The casing of an air-cooled turbomolecular pump joins its base to a chamber's ISO-F DN 160 port 213 mm above; 1,500 a year. With heights from the base and angles from the port's long axis, it meets a 159.9 mm spigot with a 3 mm O-ring at 7 mm; eight M8 bolts evenly on a 188 mm circle from −7.5°; a 159.8 mm stator stack ending at 174.5 mm under a 3 mm rubber ring; 148 mm blades from 178 to 188 mm; a shroud seated at 158 mm by six M5 screws on a 200 mm circle, at ±45°, ±90° and ±135°; and the port's M10 bolts, also on 200 mm, at ±10°, ±45°, ±135° and ±170°, between rails 200 mm apart and 30 mm deep. Inside is vacuum, outside 48 m³/h of fan air must remove 100 W, and a seized rotor twists it with 8 kN m.

Sealing, cooling and crash strength meet in one piece of 6061-T6, turned, with the flange then milled.

- **Bore:** 160 mm centres the stack, and its mouth widens by 1 mm a side to lead the O-ring in. A shoulder at 176.75 mm leaves 2.25 mm for the 3 mm rubber ring, which squeezes it by a quarter. Above that, 150 mm clears the blades by 1 mm.
- **Fins:** nine, 2.75 mm thick and 16 mm deep, give about 0.26 m² with the faces between them. Gaps of 8 mm or more admit a grooving blade.
- **Crash:** the wall is thinnest beside the shoulder, at 4.25 mm. There 8 kN m gives 8 × 10⁶ / (2π × 82.1² × 4.25) = 44 MPa in shear, which 6061-T6 carries easily.
- **Flange:** 225 mm across, with flats 180 mm apart that leave 10 mm to each rail. The neck below narrows to 166 mm, for the bolts. A driver reaches the shroud screws through the open 45° slots and past the flats.

The model, in CadQuery:

```python
"""Housing."""

import math
import cadquery as cq

PITCH = {3: 0.5, 4: 0.7, 5: 0.8, 8: 1.25, 10: 0.75, 12: 1.5, 24: 1.5}
LEAD = 0.5  # lead-in chamfers
BIG_DEPTH = 2.25
BASE_ANGLE = -30
BASE_H = 94
SPIGOT_TOP = 121
BOLT_R = 94
BOLTS = 8
BOLT_D = 8
HOUSING_H, FOOT_H = 213, 45
FLANGE_R, FLANGE_FLATS, FLANGE_T = 112.5, 180, 18  # ISO-F 160 with two flats and open slots
SLOT_PCR, SLOT_W, SLOT_PAIR_ANGLE = 100, 11, 10
RECESS_R, RECESS_DEPTH, INLET_R = 76.5, 4.5, 75  # takes an ISO 160 centring ring
NECK_R, NECK_Z, CONE_R = 83, 183, 88
FIN_R, FIN_ROOT, FIN_T, FIN_PITCH, FINS, FIN_Z = 106, 90, 2.75, 10.75, 9, 54.25
COLLAR_Z, COLLAR_TOP = 151, 158  # carries the shroud
STACK_R = 80  # bore that centres the stators
SHROUD_SCREW_ANGLES = (45, 90, 135)  # and the same three negative
DISC_T = 3
DRAG_GAP = 0.5
DRAG_STAGES = 3
DRAG_T = 9
SHEET_T = 0.5
SPACERS = {"bottom": 15.5, "short": 11, "middle": 15.5, "tall": 19.5, "top": 6}  # heights
SPACER_KINDS = ["bottom"] + ["short"] * 3 + ["middle"] * 2 + ["tall", "top"]
DRAG_PITCH = DRAG_T + DISC_T + 2 * DRAG_GAP
STACK_TOP = (SPIGOT_TOP + DRAG_STAGES * DRAG_PITCH
             + sum(SPACERS[k] + SHEET_T for k in SPACER_KINDS[:-1]) + SPACERS["top"])


def polar(r, angle):
    return r * math.cos(math.radians(angle)), r * math.sin(math.radians(angle))


def grooved(r, root, spans):
    return [p for z0, z1 in spans for p in ((r, z0), (root, z0), (root, z1), (r, z1))]


COLLAR_HOLES = [polar(SLOT_PCR, side * angle) for side in (-1, 1) for angle in SHROUD_SCREW_ANGLES]
TAP_DEPTH = {3: 8, 4: 6, 5: 13, 8: 19}
FLANGE_Z = HOUSING_H - FLANGE_T
FIN_GAPS = list(zip([FOOT_H] + [FIN_Z + FIN_T + k * FIN_PITCH for k in range(FINS)],
                    [FIN_Z + k * FIN_PITCH for k in range(FINS)] + [COLLAR_Z]))
NECK = [(FIN_R, COLLAR_TOP), (CONE_R, COLLAR_TOP), (NECK_R, NECK_Z), (NECK_R, FLANGE_Z)]
STACK_BORE = [(STACK_R + 1, 0), (STACK_R, 3), (STACK_R, STACK_TOP + BIG_DEPTH - BASE_H), (INLET_R, STACK_TOP + BIG_DEPTH - BASE_H)]
INLET_BORE = [(RECESS_R + LEAD, HOUSING_H), (RECESS_R, HOUSING_H - LEAD), (RECESS_R, HOUSING_H - RECESS_DEPTH), (INLET_R, HOUSING_H - RECESS_DEPTH)]


def is_neck_corner(edge):
    """The circles where the neck meets the collar and the flange."""
    if edge.geomType() != "CIRCLE":
        return False
    r, z = edge.radius(), edge.Center().z
    return any(math.hypot(r - r0, z - z0) < 0.01 for r0, z0 in (NECK[1], NECK[3]))


def flange():
    reach = FLANGE_R - SLOT_PCR + SLOT_W
    x, y = polar(SLOT_PCR, SLOT_PAIR_ANGLE)
    plane = cq.Workplane("XY", origin=(0, 0, FLANGE_Z))
    diagonal_slots = (
        plane.polarArray(SLOT_PCR + reach / 2, 45, 360, 4)
        .slot2D(reach + SLOT_W, SLOT_W)
        .extrude(FLANGE_T)
    )
    side_slots = (
        plane.rarray(2 * x + reach, 2 * y, 2, 2)
        .slot2D(reach + SLOT_W, SLOT_W)
        .extrude(FLANGE_T)
    )
    return (
        plane.circle(FLANGE_R).circle(NECK_R).extrude(FLANGE_T)
        .intersect(plane.rect(2 * FLANGE_R + 2, FLANGE_FLATS).extrude(FLANGE_T))
        .cut(diagonal_slots)
        .cut(side_slots)
        .edges("|Z")
        .filter(lambda e: math.hypot(e.Center().x, e.Center().y) > FLANGE_R - 1 and abs(e.Center().y) > 1)
        .fillet(1)
    )


def foot_holes(d, depth):
    return (
        cq.Workplane("XY")
        .polarArray(BOLT_R, 180 / BOLTS + BASE_ANGLE, 360, BOLTS)
        .circle(d / 2)
        .extrude(depth)
    )


collar_holes = (
    cq.Workplane("XY", origin=(0, 0, COLLAR_Z))
    .pushPoints(COLLAR_HOLES)
    .circle(5 / 2)
    .extrude(COLLAR_TOP - COLLAR_Z)
)

housing = (
    cq.Workplane("XZ")
    .polyline([(FIN_R, 0), *grooved(FIN_R, FIN_ROOT, FIN_GAPS), *NECK, (NECK_R + 4, FLANGE_Z),
               (NECK_R + 4, HOUSING_H), *INLET_BORE, *STACK_BORE[::-1]])
    .close()
    .revolve(360, (0, 0, 0), (0, 1, 0))
    .edges()
    .filter(is_neck_corner)
    .fillet(2)
    .union(flange())
    .cut(foot_holes(BOLT_D, TAP_DEPTH[BOLT_D]))
    .cut(foot_holes(BOLT_D - PITCH[BOLT_D], TAP_DEPTH[BOLT_D] + 3 * PITCH[BOLT_D]))
    .cut(collar_holes)
)

result = housing
```
